A drone lands on the covers over a robot's tracks. This one covers the right track, keeps its mud down and ties the outer side plate to the hull. Positions are (x forward, z above ground) in mm; y is measured outward from the robot's middle.

- Hull wall at y 165: M6 screws into the wall at (-398, 392) and (105, 392); an M6 bolt from the wall's inboard side at (516, 392).
- Side plate, outer face at y 390: M6 screws into it at (-552, 384), (61, 351) and (552, 376).
- Three spare M6 fixing points on the outside, at z 447 and x -268, -90 and 88.
- Drone holders on top, z 465: M4 screws at y 185, x -466, -418, -212 and -164. One holder may take 210 N.
- The track runs from y 172.5 to 377.5, up to z 429, and back to x -654.
- Hands touch the edges; 20 a year.

One sheet does all the jobs if it is folded into an upside-down channel. A web lies against the hull, a deck covers the track, and a skirt laps over the side plate. A third fold makes a flap at the tail, 70 mm long and 50° down, that catches what the track throws up. Tabs reach down only at the screws, so the rest of the web ends at z 432.

I use 3 mm 5052-H32, which folds without cracking. The holders' screws sit 20 mm from the hull's wall. If one holder takes all 210 N, the deck bends with 4.2 Nm over the 66 mm length of a holder, or about 42 MPa. The deck's underside is 33 mm above the track.

Clinch nuts take the holders, the hull's bolt and the spare points, because nobody can hold a nut under the deck. The blank is laser cut, its edges are broken 0.4 mm by brush before folding, and it is powder coated. The flap's two free corners stick out at the tail, where square ones could cut a hand even with their edges broken, so they are rounded to a 5 mm radius in the blank.

CAD program (build123d, mm):

```python
"""Right fender, in its place on the robot: x forward, z up from the ground. Outward is -y on this side: the sheet is drawn at +y and then mirrored, so the hull's wall is at y = -165."""

from build123d import *

EDGE_BREAK = 0.4  # on the cut edges that a hand meets
CLEAR = {3: 3.4, 4: 4.5, 5: 5.5, 6: 6.6, 8: 9, 10: 11}
CLINCH = {4: (5.4, 7.9, 2), 6: (8.7, 11, 4)}  # hole, body diameter, body height
TRACK_Y = 275
HULL_Y = 165
SPAN, PLATE_T = 2 * (TRACK_Y - HULL_Y), 5
PLATE_Y = HULL_Y + SPAN
DECK_Z, FENDER_T, FENDER_BEND, FENDER_X = 465, 3, 4, (-640, 572)
FLAP_L, FLAP_ANGLE, FLAP_GAP, FLAP_CORNER = 70, 50, 8, 5
OUTER_TABS, EAR_TAB = [(-552, 384), (61, 351), (552, 376)], (516, 392)
WALL_TABS = [(-398, 392), (105, 392)]  # screwed from outside, through the gap over the side plate
INNER_TABS = WALL_TABS + [EAR_TAB]
SKIRT_SCREWS = [(x, 447) for x in range(-268, 89, 178)]
SKIRT_TOP = DECK_Z - FENDER_T - FENDER_BEND
SKIRT = [(FENDER_X[0], SKIRT_TOP, 0), (-650, SKIRT_TOP, 0), (-696, 404, 3), (-575, 404, 5), (-552, 362, 10), (-529, 402, 5), (-510, 402, 5), (-487, 423, 5), (10, 423, 5), (38, 402, 10), (51, 339, 9), (71, 339, 9), (80, 402, 10), (100, 414, 10), (500, 414, 10), (545, 362, 10), (566, 362, 10), (FENDER_X[1], 414, 10), (FENDER_X[1], SKIRT_TOP, 0)]
WEB_Z, WEB_TAB = 432, 14
WEB = [(FENDER_X[0], SKIRT_TOP, 0), (FENDER_X[0], WEB_Z, 3), *[p for x, z in INNER_TABS for p in ((x - WEB_TAB, WEB_Z, 4), (x - WEB_TAB, z - WEB_TAB, 10), (x + WEB_TAB, z - WEB_TAB, 10), (x + WEB_TAB, WEB_Z, 4))], (FENDER_X[1], WEB_Z, 3), (FENDER_X[1], SKIRT_TOP, 0)]
DRONE_X = -315
SKID_Y = 185
HOLDER_X = 127
HOLDER_SCREWS = [(-24, 0), (24, 0)]


def rounded(corners, origin=(0, 0)):
    """A face through (x, y, radius) corners."""
    points = [(x - origin[0], y - origin[1]) for x, y, _ in corners]
    turn = sum(a[0] * b[1] - a[1] * b[0] for a, b in zip(points, points[1:] + points[:1]))
    with BuildSketch() as face:
        Polygon(*(points if turn > 0 else points[::-1]), align=None)
        for point, (*_, radius) in zip(points, corners):
            if radius:
                fillet(face.vertices().sort_by_distance(point)[0], radius)
    return face.sketch


def folded(line, t, bend, plane):
    """The edge of a bent sheet whose outside runs along line, turning left at each corner."""
    points = [Vector(p) for p in line]
    left = [(b - a).normalized().rotate(Axis.Z, 90) for a, b in zip(points, points[1:])]
    inside = [p + (a + b) * (t / (1 + a.dot(b))) for p, a, b in zip(points, left[:1] + left, left + left[-1:])]
    bent = lambda k, radius: radius if 0 < k < len(line) - 1 else 0
    return plane * rounded([(p.X, p.Y, bent(k, bend + t)) for k, p in enumerate(points)] + [(p.X, p.Y, bent(k, bend)) for k, p in enumerate(inside)][::-1])


def holes(places, d):
    """A sketch of discs for round holes, which the caller cuts or adds."""
    with BuildSketch() as circles:
        with Locations(*places):
            Circle(d / 2)
    return circles.sketch


FENDER_Y = (HULL_Y, PLATE_Y + PLATE_T + FENDER_T)
FLAP_W = FENDER_Y[1] - FENDER_Y[0] - 2 * FLAP_GAP
FLAP_X = FENDER_X[0] - 8


def holder_place(side, end):
    """Under the skid's axis, on the fender; the holder's y points outward."""
    return Location((DRONE_X + end * HOLDER_X, side * SKID_Y, DECK_Z), (0, 0, 0 if side > 0 else 180))


def holder_nuts(side):
    return [tuple((holder_place(side, end) * Pos(x, y)).position)[:2] for end in (-1, 1) for x, y in HOLDER_SCREWS]


side = -1

inner, outer = FENDER_Y
tip = Vector(FLAP_X, DECK_Z) + Vector(-FLAP_L, 0).rotate(Axis.Z, FLAP_ANGLE)
deck = [(outer, SKIRT_TOP - 1), (outer, DECK_Z), (inner, DECK_Z), (inner, SKIRT_TOP - 1)]
with BuildPart() as sheet:
    extrude(folded(deck, FENDER_T, FENDER_BEND, Plane.YZ.offset(FENDER_X[0])), amount=FENDER_X[1] - FENDER_X[0])
    for outline, screws, nuts, y in ((SKIRT, OUTER_TABS, SKIRT_SCREWS, outer), (WEB, WALL_TABS, [EAR_TAB], inner + FENDER_T)):
        with BuildSketch(Plane.XZ.offset(-y)):
            add(rounded(outline))
            add(holes(screws, CLEAR[6]), mode=Mode.SUBTRACT)
            add(holes(nuts, CLINCH[6][0]), mode=Mode.SUBTRACT)
        extrude(amount=FENDER_T)
    flap = [(FENDER_X[0], DECK_Z), (FLAP_X, DECK_Z), (tip.X, tip.Y)]
    extrude(folded(flap, FENDER_T, FENDER_BEND, Plane.XZ.offset(FLAP_GAP - outer)), amount=FLAP_W)
    through = lambda edge: abs(edge.length - FENDER_T) < 1e-4
    fillet([edge for edge in sheet.edges() if through(edge) and edge.center().X < FLAP_X and edge.center().Y < outer - FENDER_T], FLAP_CORNER)  # the flap's free corners, which a hand meets at the tail
    cut = [edge for face in sheet.faces() if any(map(through, face.edges())) for edge in face.edges() if not through(edge) and not edge.is_closed]
    chamfer([edge for edge in cut if abs(edge.center().Z - SKIRT_TOP) > 1e-4], EDGE_BREAK)  # all round, but for the nook behind the skirt's bend
    if side < 0:
        mirror(about=Plane.XZ, mode=Mode.REPLACE)
    with Locations(*[(x, y, DECK_Z) for x, y in holder_nuts(side)]):
        Hole(CLINCH[4][0] / 2, FENDER_T)

result = sheet.part
```
